A table leg has to be removable, yet drawn hard against the ends of two rails that meet at a right angle. Design the fitting that bridges the corner inside; we need 40,000 a year.

Datum: the upright line where the rails' inner faces would meet, at mid-height. The rails are 18 mm MDF, 92 mm high, and end 17 mm short of that line. The leg has a flat facing inward along the diagonal, 13.6 mm from the line. Two M8 studs project 24 mm from it, 21 mm above and below mid-height. Their flange nuts are 17.9 mm across, tightened to 3 N m by the buyer.

With the table open, a slide runs 5 mm off one rail's inner face and comes within 27 mm of the line. It is a channel of 1.2 mm sheet, 30 mm high and 7.5 mm deep, open toward that rail, with its middle 22 mm above mid-height. A pulley plate begins 70 mm from it. Dry rooms.

Each nut at 3 N m pulls about 3 / (0.2 × 0.008) = 1,900 N. Two of them put 2,650 N along each rail, which is hard on screws in MDF. So each wing ends in a lip that hooks into a kerf in the rail. The lip bears on 5.5 x 86 mm, at 5.6 MPa, and three screws per wing mainly hold it in place.

The bracket is 3 mm S235, made in a progressive die at this volume and zinc plated. At 86 mm it stays inside the rail's height. The wings end 64.5 mm from the corner, short of the pulley plate, and lie flat under the passing slide. The 4.2 mm screws' pan heads stand about 6.5 mm off the rail, more than the slide's 5 mm, but the upper one passes inside the slide's channel, 3.7 mm from its wall, and the middle one stays 3 mm below it.

The diagonal face has about 25 mm of flat for the 17.9 mm nuts, with 9 mm holes for the studs. It stands 1.5 mm off the leg, so the nuts pull the leg onto the rails before it can touch the bracket.

The model, in FreeCAD:

```python
"""Corner bracket. The origin is where the aprons' inner faces would meet."""

import math

import FreeCAD as App
import Part
from FreeCAD import Vector

CORNER_T, CORNER_H, CORNER_LIP = 3, 86, 8.5  # corner bracket
CORNER_KNEE, CORNER_SCREW, CORNER_WING = 22, 46, 63  # along the apron from the inside corner
CORNER_FACE = (CORNER_KNEE + CORNER_T / 2) / math.sqrt(2) + CORNER_T / 2  # the nuts' seat, along the diagonal
CORNER_ROWS, WING_ROWS = [-21, 21], [-28, 0, 28]  # bolts and screws about the middle of the apron
STUD_HOLE = 9
SHEET_HOLE = 5

# one wing's two sides, with sharp bends; the other wing is its mirror image about x = y
miter = CORNER_T / 2 * math.tan(math.radians(22.5))
back = [
    (-CORNER_WING - CORNER_T / 2, CORNER_LIP),
    (-CORNER_WING - CORNER_T / 2, -CORNER_T),
    (-CORNER_KNEE - miter, -CORNER_T),
]
front = [
    (-CORNER_KNEE + miter, 0),
    (-CORNER_WING + CORNER_T / 2, 0),
    (-CORNER_WING + CORNER_T / 2, CORNER_LIP),
]
outline = back + [(y, x) for x, y in back[::-1]] + [(y, x) for x, y in front[::-1]] + front
points = [Vector(x, y, -CORNER_H / 2) for x, y in outline]
bracket = Part.Face(Part.makePolygon(points + points[:1])).extrude(Vector(0, 0, CORNER_H))

# bends: one thickness inside, two outside
for (x, y), radius in [
    (back[1], 2 * CORNER_T),
    (front[1], CORNER_T),
    (back[2], CORNER_T),
    (front[0], 2 * CORNER_T),
]:
    middles = [Vector(x, y, 0), Vector(y, x, 0)]
    edges = [e for e in bracket.Edges if any(e.CenterOfMass.isEqual(m, 1e-4) for m in middles)]
    bracket = bracket.makeFillet(radius, edges)

seat = -CORNER_FACE / math.sqrt(2)
studs = [
    Part.makeCylinder(STUD_HOLE / 2, 2 * CORNER_T, Vector(seat, seat, row), Vector(1, 1, 0))
    for row in CORNER_ROWS
]
screws_x = [
    Part.makeCylinder(SHEET_HOLE / 2, 2 * CORNER_T, Vector(-CORNER_SCREW, 0, row), Vector(0, -1, 0))
    for row in WING_ROWS
]
screws_y = [
    Part.makeCylinder(SHEET_HOLE / 2, 2 * CORNER_T, Vector(0, -CORNER_SCREW, row), Vector(-1, 0, 0))
    for row in WING_ROWS
]

result = bracket.cut(studs + screws_x + screws_y)
Part.show(result)
```
